- Stiffens the bent steel shelf that carries a wire feeder behind a robot's elbow.
- Shelf: 110 mm wide, 5 mm thick. Its level leg reaches 220 mm back from the upright leg, which hangs 165 mm below it. Inside bend radius 7.5 mm. Datum: the inside corner, at the shelf's right edge.
- Load: 6 kg, centred 150 mm behind the upright leg, shaken at up to 3 g.
- To keep clear, measured from the right edge: mounting screw heads 13 mm across on the upright leg, at 15 and 49 mm, in rows 73 and 117 mm below the level leg; feeder bushes 20 mm across under the level leg, at 20 and 93 mm; a cable clamp under it that reaches to 63 mm.
- Painted together with the shelf; spatter around. 300 a year.

Strength is not the trouble, sway is. The level leg alone has a stiffness of 3 × 210,000 × 1,146 / 150³ ≈ 214 N/mm, but the upright leg bends too, over the 73 mm above its upper screws. That leaves the bare shelf 3 × 210,000 × 1,146 / (150³ + 3 × 150² × 73) ≈ 87 N/mm, and 6 kg on it would swing at about 19 Hz each time the arm stops. An upright plate in the corner makes the section 93 mm deep at the root.

The free strip runs from 63 to 83 mm, so the plate stands at 65 mm. It is laser-cut from 5 mm S235, the shelf's own thickness, and welded to both legs. It follows the level leg for 204 mm and the upright one for 93 mm. Its corner is cut back by 12 mm, which clears the bend and keeps the weld out of it.

The bending moment falls toward the rear, so the lower edge rises from 105 mm below the shelf to 59 mm, round a 60 mm radius. Two slots, 8 × 40 mm, pierce the plate.

CAD program (build123d, mm):

```python
"""Shelf gusset. X points forward, Y to the left and Z up; the brief's datum lies at (-100, -15, 95)."""

import math
from collections import namedtuple
from build123d import *

def polar(radius, angle, about=(0, 0)):
    return about[0] + radius * math.cos(math.radians(angle)), about[1] + radius * math.sin(math.radians(angle))


def grid(across, up):
    return [(u, v) for u in across for v in up]


CENTRE = (0, 0)
FEEDER_PAD_X = -95
SHELF_Z = 100
SHELF_END = -320
SHELF_T = 5
GUSSET_Y = 50
GUSSET_SLOTS, GUSSET_SLOT_Z, GUSSET_SLOT_W = [(-218, -186), (-272, -240)], 50, 8
Screws = namedtuple("Screws", "side level spots thread length")
SHELF_SCREWS = Screws("-X", FEEDER_PAD_X - SHELF_T, grid((0, 34), (-22, 22)), 8, 20)
SHELF_UNDER = SHELF_Z - SHELF_T
AXES = {"X": ((0, 1, 0), (0, 0, 1), (1, 0, 0)), "Y": ((1, 0, 0), (0, 0, 1), (0, 1, 0)), "Z": ((1, 0, 0), (0, 1, 0), (0, 0, 1))}


def sign(side):
    return -1 if side[0] == "-" else 1


def spot(side, level, at=CENTRE):
    u, v, w = (Vector(way) for way in AXES[side[-1]])
    return u * at[0] + v * at[1] + w * level


def way(side):
    return spot(side, sign(side))


def seat(side, level, at=CENTRE, turn=0):
    """A place on the face at that level, with its z toward that side."""
    return Plane(spot(side, level, at), AXES[side[-1]][0], way(side)).location * Rot(0, 0, turn)


def corners(*points):
    """The corner circles of a polygon of (u, v, radius), counter-clockwise; hollow corners get a negative radius."""
    circles = []
    for before, (u, v, radius), after in zip(points[-1:] + points[:-1], points, points[1:] + points[:1]):
        arrive, leave = math.atan2(v - before[1], u - before[0]), math.atan2(after[1] - v, after[0] - u)
        bend = (leave - arrive + math.pi) % math.tau - math.pi
        radius = math.copysign(radius, bend)
        circles.append((*polar(radius / math.cos(bend / 2), math.degrees(arrive + bend / 2) + 90, (u, v)), radius))
    return circles


def outline(axis, level, circles, inset=0):
    """A sketch of arcs and their tangents, drawn taut round circles (u, v, radius)."""
    circles = [(u, v, r - inset) for u, v, r in circles]
    if len(circles) == 1:
        return Face(Wire.make_circle(circles[0][2], Plane(seat(axis, level, circles[0]))))
    pairs = list(zip(circles, circles[1:] + circles[:1]))
    normals = [math.degrees(math.atan2(b[1] - a[1], b[0] - a[0]) - math.acos((a[2] - b[2]) / math.dist(a[:2], b[:2]))) for a, b in pairs]

    def on(circle, angle):
        return spot(axis, level, polar(circle[2], angle, circle))

    edges = []
    for (a, b), arrive, leave in zip(pairs, normals[-1:] + normals[:-1], normals):
        swing = (leave - arrive) % 360 if a[2] > 0 else -((arrive - leave) % 360)
        if a[2]:
            edges.append(Edge.make_three_point_arc(on(a, arrive), on(a, arrive + swing / 2), on(a, leave)))
        edges.append(Edge.make_line(on(a, leave), on(b, leave)))
    return Face(Wire(edges))


def pad(axis, start, end, circles, draft=0, inset=0, edge=0, mode=Mode.ADD):
    """Extrudes an outline from start to end, with draft, and rounds its far edge."""
    sketch = outline(axis, start, circles, inset)
    if draft:
        far = outline(axis, end, circles, inset + abs(end - start) * math.tan(math.radians(draft)))
        solid = loft([sketch, far], ruled=True, mode=Mode.PRIVATE).solid()
    else:
        solid = extrude(sketch, abs(end - start), dir=spot(axis, end - start).normalized(), mode=Mode.PRIVATE).solid()
    if edge:
        solid = solid.fillet(edge, solid.edges().group_by(Axis((0, 0, 0), spot(axis, end - start)))[-1])
    add(solid, mode=mode)
    return solid


def pocket(*where, **sizes):
    pad(*where, **sizes, mode=Mode.SUBTRACT)


with BuildPart() as gusset:
    x, z = SHELF_SCREWS.level, SHELF_UNDER
    pad("Y", GUSSET_Y, GUSSET_Y + SHELF_T, corners((x, -10, 0), (x, z - 12, 0), (x - 12, z, 0), (SHELF_END + 4, z, 0), (SHELF_END + 4, 36, 8), (-170, 26, 60)))
    for ends in GUSSET_SLOTS:
        pocket("Y", GUSSET_Y, GUSSET_Y + SHELF_T, [(end, GUSSET_SLOT_Z, GUSSET_SLOT_W / 2) for end in ends])

result = gusset.part
```
